A palm-sized model's servo has a last intermediate gear, which drives the output and carries the highest tooth load in the train. Heights are from the end of the gear below it on the same pin.

- Pin: fixed, hardened, 1.0 mm across. A fixed ceiling lies at 5.73.
- Driver: 10 teeth, module 0.25, 3.15 mm over tips, 4.4 away, from -0.08 to 2.13. Ratio 10:24. Just below it is a wheel 6.85 across, top at -0.08, which can rise by 0.12. The gear below on the pin can sink by 0.04.
- Driven: the output wheel, 20 teeth, module 0.3, 6.5 over tips, on the driver's axis, from 2.17 to 5.77. Ratio 9:20.
- A fixed 0.8 mm pin stands 4.05 away on the opposite side.
- Pressure angle 25 degrees.
- Torque 0.035 N m at rated stall, 0.039 at the peak; 222 rpm.
- Grease lubricated; 500,000 needed each year.

Tooth strength rules here, so the pinion takes all the height there is. Its nine teeth are 3.64 mm long and mesh over 3.52 mm with the output wheel. The estimated root stress is 52 MPa at rated stall and 59 at the peak, against 65 for acetal at yield: enough for a stall, not for endless cycling at it.

The pinion is 2.21 mm across its roots and the bore 1.03, so the rim is 0.59 mm thick, about one tooth deep. The 24-tooth wheel below is 6.6 mm across and 1.85 thick, and passes the neighbouring pin by 0.35 mm.

A plain boss, 0.16 mm high and 1.6 across, rests on the gear underneath. It keeps the wheel at least 0.08 mm clear of the 6.85 mm one, even when both have floated toward each other. End play is 0.04 at each end.

The gear is injection moulded in one piece. Three gates, sunk 0.2 mm into the wheel's underside, leave no stubs that could touch that neighbour.

CAD program (CadQuery, mm):

```python
"""Gear 4, driven by gear 3; gear 2 is the one below it on pin B.

The wheel's underside lies on z = 0, which is 0.2 above the brief's datum; the boss reaches down to z = -0.16.
"""

import math
import cadquery as cq

LEAD_IN = 0.1
SMALL_TURRET_Z = 20.1
SMALL_TURRET_ROOF = 0.8
SHARED_CENTRES = 4.4  # the last three meshes share the output line and pin B
# module, centres, pinion and wheel (each: teeth, shift, tip_d), clearance: modules left under the mate's tip
MESHES = [
    (0.15, 3.2, (10, 0.2, 1.85), (33, -0.6, 5.08), 0.35),
    (0.15, 4.05, (11, 0.25, 2.0), (43, -0.46, 6.65), 0.3),
    (0.2, SHARED_CENTRES, (11, 0.2, 2.65), (33, -0.25, 6.85), 0.15),
    (0.25, SHARED_CENTRES, (10, 0.4, 3.15), (24, 0.2, 6.6), 0.15),
    (0.3, SHARED_CENTRES, (9, 0.25, 3.4), (20, -0.11, 6.5), 0.15),
]
PRESSURE_ANGLE = 25  # degrees
PIN_B_D = 1.0
RUN_PLAY = 0.03
END_PLAY, COLLAR_PLAY = 0.04, 0.08  # at each thrust face; over the output's collar
RIM_GAP = 0.08
PAD_B_Z = 11.5
THRUST_LAND = 0.3
WHEEL_T = 0.8
GEAR_3_WHEEL_T = 0.95
GEAR_4_WHEEL_T = 1.85
GEAR_2_Z = PAD_B_Z + END_PLAY
GEAR_3_Z = GEAR_2_Z + WHEEL_T + 3 * END_PLAY + RIM_GAP
GEAR_4_Z = GEAR_3_Z + GEAR_3_WHEEL_T + 3 * END_PLAY + COLLAR_PLAY + RIM_GAP
GEAR_2_BOSS = 0.08  # gears 2 and 4 meet on plain bosses, which keep the fine teeth short enough to fill
GEAR_2_H = GEAR_3_Z + GEAR_3_WHEEL_T + GEAR_2_BOSS - GEAR_2_Z
GEAR_4_BOSS = GEAR_4_Z - END_PLAY - GEAR_2_Z - GEAR_2_H
GEAR_4_H = SMALL_TURRET_Z - SMALL_TURRET_ROOF - END_PLAY - GEAR_4_Z
GATES, GATE_WELL_D, GATE_SINK, GATE_RIM = 3, 0.9, 0.2, 0.6  # wells that sink each wheel's gates, and their distance inside the roots


def level(z):
    return cq.Workplane("XY", origin=(0, 0, z))


def polar(radius, degrees):
    return radius * math.cos(math.radians(degrees)), radius * math.sin(math.radians(degrees))


def root_radius(mesh, mate):
    module, centres, _, _, clearance = mesh
    return centres - mate[2] / 2 - clearance * module


def teeth_outline(plane, mesh, gear, mate):
    """Involute spur teeth, the first on +x; each root is one arc, tangent to both flanks."""
    module, _, pinion, _, _ = mesh
    teeth, shift, tip_d = gear
    alpha = math.radians(PRESSURE_ANGLE)
    base, tip, root = module * teeth / 2 * math.cos(alpha), tip_d / 2, root_radius(mesh, mate)
    step = 360 / teeth

    def pressure(radius):
        return math.acos(min(base / radius, 1))

    def half(radius):
        """Half the angle that a tooth covers at that radius."""
        at_base = (math.pi / 2 + 2 * shift * math.tan(alpha)) / teeth + math.tan(alpha) - alpha
        return math.degrees(at_base - math.tan(pressure(radius)) + pressure(radius))

    def bottom(radius):
        """How deep the round root lies if it leaves the flanks at that radius."""
        gap = math.radians(step / 2 - half(radius))
        return radius * (math.cos(pressure(radius)) - math.sin(gap)) / math.cos(gap + pressure(radius))

    foot = min((root + k * module / 100 for k in range(100)), key=lambda radius: abs(bottom(radius) - root))
    flank = [foot + (tip - foot) * (k / 4) ** 1.5 for k in range(5)]
    arcs = [(1, 2), (3, 4)] if gear is pinion else [(2, 4)]  # middle and end of each arc along a flank

    outline = plane.moveTo(*polar(foot, -half(foot)))
    for k in range(teeth):
        at = k * step
        rising = [polar(r, at - half(r)) for r in flank]
        falling = [polar(r, at + half(r)) for r in reversed(flank)]
        for middle, end in arcs:
            outline = outline.threePointArc(rising[middle], rising[end])
        outline = outline.lineTo(*falling[0])
        for middle, end in arcs:
            outline = outline.threePointArc(falling[middle], falling[end])
        outline = outline.threePointArc(polar(root, at + step / 2), polar(foot, at + step - half(foot)))
    return outline.close()


def gate_spots(mesh):
    """Where the wheel of that mesh is gated: in a ring on its web, clear of the thrust face and the teeth."""
    return [polar(root_radius(mesh, mesh[2]) - GATE_RIM, k * 360 / GATES) for k in range(GATES)]


def pinion_outline(plane, mesh):
    _, _, pinion, wheel, _ = mesh
    return teeth_outline(plane, mesh, pinion, wheel)


def wheel_outline(plane, mesh):
    _, _, pinion, wheel, _ = mesh
    return teeth_outline(plane, mesh, wheel, pinion)


number = 4
wheel_t = GEAR_4_WHEEL_T
height = GEAR_4_H
axle_d = PIN_B_D
boss_below = GEAR_4_BOSS

bore = (axle_d + RUN_PLAY) / 2
gear = (
    wheel_outline(level(0), MESHES[number - 1])
    .extrude(wheel_t)
    .union(pinion_outline(level(wheel_t), MESHES[number]).extrude(height - wheel_t))
    .union(level(-boss_below).circle(axle_d / 2 + THRUST_LAND).extrude(boss_below + height))
    .cut(level(-boss_below).circle(bore).extrude(boss_below + height))
)
gear = gear.faces("<Z").edges(cq.selectors.RadiusNthSelector(0)).chamfer(LEAD_IN)

well = cq.Solid.makeCone(GATE_WELL_D / 2, (GATE_WELL_D - GATE_SINK) / 2, GATE_SINK)
for x, y in gate_spots(MESHES[number - 1]):
    gear = gear.cut(cq.Workplane(obj=well.translate(cq.Vector(x, y, 0))))

result = gear
```
